Ten field rovers a year need a weatherproof body for six cameras, with a laser scanner on its lid.

Heights from the deck, radii from the axis:
- Deck: 50 mm cable hole in a 6 mm skin; four M5 screws from below on a 125 mm circle, at 45 degrees to straight ahead. A 3 mm foam seal needs a 2 mm gap.
- Lid: underside at 139 mm, hexagonal, 138 mm across flats, corners of 20 mm radius. Six M3 screws at 68 mm radius, in the corners; again 3 mm foam in a 2 mm gap.
- Cameras: axes at 111.5 mm height, every 60 degrees from straight ahead, lens fronts at 62.5 mm radius. Each looks through a 25 x 2 mm glass under a 35 mm square frame, 3 mm thick, with a 20 mm port and four 2.2 x 9.5 mm tapping screws on a 27 mm square.
- Camera carrier: 108 mm foot on a floor at 9 mm, three 2.9 mm tapping screws at 49 mm radius, one of them due left.
- Lid and scanner weigh 1.2 kg; jolts reach 3 g.
- Sun, rain and dust.

Six window seats face six ways, with blind screw holes behind each. Milling would need many setups, and ten a year don't justify a mould. I print it in black PA12 powder, which needs no supports inside.

The body is 135 mm high with 5 mm walls and a 7 mm floor. The load is only 35 N, so details set the wall. The glass sinks 2.4 mm and leaves 2.6 mm behind it. Bosses 4 mm high inside let the frame screws' 7.5 mm holes end blind, so water can't follow them.

Solid pads, 2 mm high, stand at all ten main screws: four under the foot and six on the rim. They take the clamping force and set both seals' squeeze. Melted-in metal inserts take the M5 and M3 threads, since the lid will come off again.

A 49.2 mm pilot centres the body in the deck's hole. It reaches 2 mm below the skin, and its rounded 45 mm bore keeps the leads off the metal edge.

The model, in CadQuery:

```python
"""Turret. Stands on four pads and carries its lid on six, so that the screws clamp solid and set the gaskets' squeeze.
z = 0 is the floor's underside, 2 mm above the deck; the front faces -y."""

import math
import cadquery as cq

CHAMFER = 0.5
PLATE_SKIN = 6
TURRET_PCD = 125
TURRET_AF, TURRET_R, TURRET_H, TURRET_WALL, TURRET_FLOOR = 138, 20, 135, 5, 7
SOFT_GAP = 2
FOOT_PAD_D, LID_PAD_D, PILOT_D, PILOT_BORE = 10, 7, 49.2, 45
LID_SCREW_R = 68
EYE_H = 109.5
EYE_PORT = 20
WINDOW_PITCH = 27
PANE_D, PANE_T, PANE_PLAY, PANE_SUNK, WINDOW_BOSS_H, WINDOW_PILOT_L = 25, 2, 1, 0.4, 4, 7.5
CARRIER_SCREW_R = 49


def polar(r, angle):
    return r * math.cos(math.radians(angle)), r * math.sin(math.radians(angle))


def ring_of(r, count, start=0):
    return [polar(r, start + 360 * k / count) for k in range(count)]


TURRET_SCREWS, LID_SCREWS = ring_of(TURRET_PCD / 2, 4, 45), ring_of(LID_SCREW_R, 6)
CARRIER_SCREWS = ring_of(CARRIER_SCREW_R, 3)


def facet(k, r, z):
    """The plane of the turret's k-th face, counted from the front, r from its axis."""
    nx, ny = polar(1, 60 * k - 90)
    return cq.Plane(origin=(r * nx, r * ny, z), xDir=(-ny, nx, 0), normal=(nx, ny, 0))


def level(z):
    return cq.Workplane("XY", origin=(0, 0, z))


def rounded_hexagon(across_flats, radius, z):
    corner_d = across_flats / math.cos(math.radians(30))
    return level(z).polygon(6, corner_d).extrude(TURRET_H).edges("|Z").fillet(radius)


outside = [facet(k, TURRET_AF / 2, EYE_H) for k in range(6)]

turret = (
    rounded_hexagon(TURRET_AF, TURRET_R, 0)
    .cut(rounded_hexagon(TURRET_AF - 2 * TURRET_WALL, TURRET_R - TURRET_WALL, TURRET_FLOOR))
    .union(level(0).pushPoints(TURRET_SCREWS).circle(7).extrude(15))
    .union(level(0).pushPoints(TURRET_SCREWS).circle(FOOT_PAD_D / 2).extrude(-SOFT_GAP))
    .cut(level(-SOFT_GAP).pushPoints(TURRET_SCREWS).circle(6 / 2).extrude(12))  # M5 inserts
    .union(level(TURRET_H).pushPoints(LID_SCREWS).circle(6).extrude(-12))
    .union(level(TURRET_H).pushPoints(LID_SCREWS).circle(LID_PAD_D / 2).extrude(SOFT_GAP))
    .cut(level(TURRET_H + SOFT_GAP).pushPoints(LID_SCREWS).circle(4 / 2).extrude(-8))  # M3 inserts
    .union(level(0).circle(PILOT_D / 2).extrude(-SOFT_GAP - PLATE_SKIN - 2))  # pilot, which also keeps the leads off the plate's edge
    .cut(level(0).circle(PILOT_BORE / 2).extrude(TURRET_H, both=True))
)
turret = turret.edges("%CIRCLE").filter(lambda e: abs(2 * e.radius() - PILOT_BORE) < 0.001).fillet(1)
turret = turret.faces("<Z").edges("%CIRCLE").filter(lambda e: abs(2 * e.radius() - PILOT_D) < 0.001).chamfer(CHAMFER)
turret = turret.cut(level(0).pushPoints(CARRIER_SCREWS).circle(2.3 / 2).extrude(TURRET_FLOOR))

for plane in outside:
    # the frames' screw holes stay blind
    bosses = (
        cq.Workplane(plane)
        .workplane(offset=-TURRET_WALL)
        .rarray(WINDOW_PITCH, WINDOW_PITCH, 2, 2)
        .circle(3)
        .extrude(-WINDOW_BOSS_H)
    )
    screw_holes = (
        cq.Workplane(plane)
        .rarray(WINDOW_PITCH, WINDOW_PITCH, 2, 2)
        .circle(1.8 / 2)
        .extrude(-WINDOW_PILOT_L)
    )
    port = cq.Workplane(plane).circle(EYE_PORT / 2).extrude(-WINDOW_PILOT_L)
    pane = cq.Workplane(plane).circle((PANE_D + PANE_PLAY) / 2).extrude(-PANE_T - PANE_SUNK)
    turret = turret.union(bosses).cut(screw_holes).cut(port).cut(pane)

result = turret
```
